The erector's top guide is a long frame that hangs by one corner from two upright shafts, hardened and ground, 25 mm in diameter. On each shaft slides an aluminium sleeve, 48 mm outside and 164 mm long, with a bearing at each end. I need that bearing. The sleeve will be bored to suit it, but leave at least 6 mm of wall.

The frame's weight alone presses each bearing sideways with 360 N. If somebody leans on the far corner with 200 N, the worst one sees 1,460 N, and the further apart the two bearings sit, the better. Travel is up to 371 mm, by handwheel, at size changes only. Grease can be packed between the bearings. Four per machine, 480 a year.

The load is high for a hand-set slide but the motion is slow and rare, so a greased plain bushing is enough. Phosphor bronze stands the edge pressure from the tilting frame and doesn't harm the ground shaft. Balls would put that lean on a few points.

I make it 25 mm long, as long as the shaft is thick. The worst load is then 1,460 / (25 x 25) = 2.3 MPa, low for bronze. A longer bushing would bring the two centres closer, and with them the load up; at 25 mm they stay 139 mm apart.

The outside is 32.04 mm, for a press fit in a 32 mm seat, which leaves 8 mm of sleeve wall. Pressing also stretches the aluminium sleeve, so it closes the bore by only about 0.02 mm, half of the interference. Turned to 25.09 mm, the bore ends with about 0.07 mm of running play, which is still close enough for a greased slide set by hand. Chamfers of 0.5 mm at both ends ease pressing and let the shaft in.

CAD program (FreeCAD, mm):

```python
"""Sleeve bushing."""

import FreeCAD as App
import Part
from FreeCAD import Vector

RUN = 0.05
PRESS = 0.04
LEAD_IN = 0.5
SHAFT = 25
SLEEVE_BUSHING = (32, 25)  # bronze, 139 apart: 360 N on each by the overhang, and 1460 N or 2.3 MPa under a 200 N lean on the far corner


def revolved(*corners):
    """Revolves a profile (radius, z) or (radius, z, chamfer) about z."""
    spots, profile = [Vector(c[0], 0, c[1]) for c in corners], []
    for k, corner in enumerate(corners):
        if len(corner) > 2:
            for s in (spots[k - 1], spots[(k + 1) % len(spots)]):
                profile.append(spots[k] + (s - spots[k]).normalize() * corner[2])
        else:
            profile.append(spots[k])
    face = Part.Face(Part.makePolygon(profile + profile[:1]))
    return face.revolve(Vector(0, 0, 0), Vector(0, 0, 1), 360)


bore, outside, length = (SHAFT + RUN + PRESS) / 2, (SLEEVE_BUSHING[0] + PRESS) / 2, SLEEVE_BUSHING[1]  # the bore closes as it is pressed in

result = revolved((bore, 0, LEAD_IN), (outside, 0, LEAD_IN), (outside, length, LEAD_IN), (bore, length, LEAD_IN))
Part.show(result)
```
